- A pool cleaner is too buoyant. Ballast for 50,000 cleaners a year must add at least 0.32 kg to each, low down.
- It lies on the floor of a dry, sealed box, under the battery.
- Room on that floor: 57.4 mm between two ribs along the cleaner, 92 mm across it.
- Two screw posts rise from the floor on the middle line, 84 mm apart across the cleaner. They are 6.3 mm thick at the foot and 9.0 mm high.
- A strap screwed to the posts holds battery and ballast down, so the ballast must end just above the posts.
- Some damp may be shut in at assembly.

Weight in little height means steel. One block 9 mm thick would fill the room, but the notches for the posts would then be narrower than the sheet is thick, which is hard on a punch. Three plates of 3.04 mm can each be blanked in one stroke. Together they stand 9.12 mm high, 0.1 above the posts, so the strap clamps them.

Each plate is 56.6 x 91 mm, which leaves 0.4 mm to each rib. A notch 7 mm wide at both ends clears the posts and keeps the plate in place. The notches are open, so the plate drops in easily.

The mass is 5,055 mm² x 3.04 mm x 7.85 g/cm³ = 121 g each, or 0.36 kg for three. Zinc plating protects the cut edges against damp. All three are alike, and either face can lie up.

The model, in build123d:

```python
"""Ballast plate."""

import functools
from build123d import *

PACK_X = (-19, 38)
BALLAST_T = 3.04
BALLAST_HALF = 45.5
STRAP_SCREW = 42


def paired(spots):
    return [(x, side * y) for x, y in spots for side in ((1, -1) if y else (1,))]


@functools.cache
def make_ballast_plate():
    with BuildPart() as plate:
        with BuildSketch():
            RectangleRounded(PACK_X[1] - PACK_X[0] - 0.4, 2 * BALLAST_HALF, 3)
            with Locations(*paired([(0, STRAP_SCREW + 3)])):
                SlotCenterToCenter(6, 7, rotation=90, mode=Mode.SUBTRACT)
        extrude(amount=BALLAST_T)
    return plate.part


result = make_ballast_plate()
```
